A robot's shoulder motor lies in a cast drum. The drum's open end needs a lid that comes off for service.

Datum: the drum's axis and the floor of the recess in its end, outward positive.

- The recess is 131 mm across and 4 mm deep.
- Three M4 threads in its floor, at a radius of 61 mm, 120° apart.
- The motor's rear cap, 57 mm across with rounded edges, stands 2 mm above the floor, centred. The lid mustn't touch it.
- No load except a hand leaning on it. It moves with the robot.
- Dry hall, IP40; the lid is in plain view.
- 800 a year.

The motor decides the shape. A flat lid level with the drum's end, with a 2.5 mm wall, would leave 1.5 mm inside, and the motor stands 2 mm high. So the lid is domed: 4 mm high at its edge and 12 mm in the middle. That leaves over 6 mm over the motor's cap.

A leaning hand decides the height of the crown. With 150 N on a palm 80 mm across, a flat ABS disc of this wall (2300 MPa), held up at a rim 125 mm across, would sink by almost 6 mm. A crown of 3 mm would leave only about 2 mm over the cap, and is too shallow to keep the hand from pressing the lid onto the motor. So the crown is 8 mm: the lid is clear of the cap by more than even the flat disc would sink.

It is moulded in ABS, since the dome, the rim and three screw bosses come out of a plain two-plate mould in one shot. The lid is 130 mm across, 0.5 mm clear of the recess all round. Each screw sits in a drafted well on a 2 mm floor that rests on the casting, so tightening it doesn't bend the skin. The screws stand so near the edge that their wells break through the rim in narrow gaps, which face the recess's wall.

The part in OpenSCAD (millimetres):

```openscad
// Shoulder drum cover.

$fn = 192;

COVER_WALL = 2.5;
BOSS_DRAFT = 3;
CLEAR = 4.5;
PAN_HEAD = 8;  // ISO 7045: head
DRUM_END_R = 70.5;
LID_RIM = 5.5;
LID_SINK = 4;
LID_CROWN = 8;  // keeps the lid off the motor under a leaning hand
FLOOR = 2;  // plastic under the screw heads

well = PAN_HEAD + 1;
end_r = DRUM_END_R;

// A round bar along z; with draft it narrows from z0 to z1.
module rod(d, z0, z1, draft = 0) {
    translate([0, 0, z0])
        cylinder(h = z1 - z0, r1 = d / 2, r2 = d / 2 - (z1 - z0) * tan(draft));
}

module at_lid_screws() {
    for (turn = [90, 210, 330])
        rotate([0, 0, turn])
            translate([end_r - LID_RIM - 4, 0, 0])
                children();
}

module dome(r, low, edge) {
    rim = r - 0.2;
    crown_r = (rim * rim + LID_CROWN * LID_CROWN) / (2 * LID_CROWN);
    sweep = asin(rim / crown_r);
    steps = 32;
    rotate_extrude()
        polygon(concat(
            [[0, low], [r, low]],
            [for (i = [steps:-1:0])
                let (a = sweep * i / steps)
                [crown_r * sin(a), edge + LID_CROWN - crown_r * (1 - cos(a))]]
        ));
}

// The space under the lid, less a boss at each screw.
module room() {
    difference() {
        dome(end_r - LID_RIM - COVER_WALL, -1, LID_SINK - COVER_WALL);
        at_lid_screws() rod(well + 3.4, -2, 30, -BOSS_DRAFT);
    }
}

// A cover, standing on its seat: its skin less its room, with a boss, a well and a hole at each screw.
difference() {
    dome(end_r - LID_RIM, 0, LID_SINK);
    room();
    at_lid_screws() {
        rod(well, FLOOR, 30, -BOSS_DRAFT);
        rod(CLEAR, -1, FLOOR + 1);
    }
}
```
